At the foot of a mast's sliding rod, inside a tube, this part takes the push of a spring and keeps the rod's end central.

- Tube: aluminium, 19 mm bore; stroke 260 mm.
- Rod: 14 mm, with an M6 thread 14 mm deep in its flat end. A bonded sleeve, 17 mm outside, ends level with it.
- Spring below: 17.5 mm outside, 1.5 mm wire, pushing with 17 to 65 N.
- On two of the mast's three rods, a ring magnet, 12 by 6.5 by 4 mm, must travel right at the rod's end, where a switch senses it. It is brittle and must not be squeezed.
- Dry, in vacuum, −40 to +60 °C.
- Six a year.

Acetal runs dry in an aluminium bore and does not disturb the magnet's field. The piston is a plain turned plug, 18.6 mm across and 16 mm long. Its 0.4 mm of play covers the plastic's extra growth at 60 °C, which is under 0.1 mm.

The magnet lies in a recess in the upper face, 12.1 mm across and 4.2 mm deep. The rod's end closes it like a lid. The extra 0.2 mm of depth means that rod and sleeve bear on the plastic round the recess, and the magnet is never pinched.

A 6.6 mm hole lets an M6 screw hold the piston to the rod from below, with the head inside the spring. The lower face gives the spring's coils a full seat. Edges are chamfered by 0.5 mm, so they do not scrape the tube.

The model, in CadQuery:

```python
"""Piston."""

import cadquery as cq

CLEAR = {2.5: 2.9, 3: 3.4, 4: 4.5, 5: 5.5, 6: 6.6}
TUBE_D = 22
TUBE_WALL = 1.5
RING_MAGNET_D = 12
RING_MAGNET_H = 4
PISTON_L = 16

TUBE_BORE = TUBE_D - 2 * TUBE_WALL


def make_piston():
    """The rod's end closes a recess for a ring magnet."""
    return (
        cq.Workplane("XY")
        .circle((TUBE_BORE - 0.4) / 2)
        .extrude(PISTON_L)
        .edges("%CIRCLE")
        .chamfer(0.5)
        .faces(">Z")
        .workplane(origin=(0, 0, PISTON_L))
        .cboreHole(CLEAR[6], RING_MAGNET_D + 0.1, RING_MAGNET_H + 0.2)
    )


result = make_piston()
```
